Operators of a robot cell need the touch pendant and the signal tower at hand height beside the cabinet's deck. One upright carries both.

Measured from the base plate's top and the upright's axis:

- Foot: four countersunk 5.5 mm holes in the plate, on a 32 mm square; M5 screws reach 10 mm above it.
- Head, 789 mm up: a bracket with four M5 holes on the same square. Through its middle passes the tower's M20 x 1.5 stem, 15 mm long, of which 10 mm goes below the bracket.
- The tower's 7 mm cable enters from the left side, 750 mm up, through a sleeve for a 16 mm hole, and rises to the stem.
- Deck: the upright passes through a 45.6 mm square hole in its sheet, 560 mm up.
- Load: a 1.6 kg pendant 160 mm off the axis, and an operator leaning on it with 100 N.
- It is in view and wiped down. 1000 a year.

Both ends need the same four threads and the top needs a large central one, all in line. An extrusion can carry every one of these cores along its length, so the shop only saws, taps and drills one side hole. Turning or welding on end plates would add parts.

The section is 45 mm square. Its 18.5 mm bore is the core for the M20 x 1.5 thread and also the cable's way up from the side hole. Four 4.2 mm ports on the 32 mm square are tapped M5, 15 mm deep, at each end. Four flat pockets between them take out metal that carries little.

Leaning gives 100 x 789 = 78,900 N mm at the foot. With a section modulus of about 11,000 mm³ that is 7 MPa, so the ports and threads set the size, not strength. Anodising keeps the visible faces easy to wipe.

CAD program (OpenSCAD, mm):

```openscad
// Post.

$fn = 96;
eps = 0.01;

BASE_LEVEL = 75;
BASE_PLATE = 20;
FLOOR = BASE_LEVEL + BASE_PLATE;
POST = 45;
POST_TOP = 884;
POST_PORTS = 32;
POST_CORE = 18.5;
POST_GROMMET = [13, 16, 13];  // bore, hole, length
POST_CABLE_LEVEL = 845;

port_d = 5;
port_pitch = 0.8;
port_depth = 3 * port_d;
core_thread_d = 20;
core_thread_depth = 16;

length = POST_TOP - FLOOR;

module rounded_rectangle(x, y, r) {
    offset(r = r) square([x - 2 * r, y - 2 * r], center = true);
}

module at_ports() {
    for (x = [-1, 1], y = [-1, 1])
        translate([x * POST_PORTS / 2, y * POST_PORTS / 2]) children();
}

module post_section() {
    difference() {
        rounded_rectangle(POST, POST, 3);
        circle(d = POST_CORE);
        for (a = [0 : 90 : 270])
            rotate(a) translate([POST_PORTS / 2 + 0.5, 0]) rounded_rectangle(6, 20, 1.5);
        at_ports() circle(d = port_d - port_pitch);
    }
}

module post_holes() {
    // port threads at both ends
    at_ports() {
        translate([0, 0, -eps]) cylinder(d = port_d, h = port_depth + eps);
        translate([0, 0, length - port_depth]) cylinder(d = port_d, h = port_depth + eps);
    }

    // core thread at the top
    translate([0, 0, length - core_thread_depth])
        cylinder(d = core_thread_d, h = core_thread_depth + eps);

    // cable hole, from the -x face into the core
    translate([0, 0, POST_CABLE_LEVEL - FLOOR])
        rotate([0, -90, 0]) cylinder(d = POST_GROMMET[1], h = POST / 2 + eps);
}

difference() {
    linear_extrude(height = length) post_section();
    post_holes();
}
```
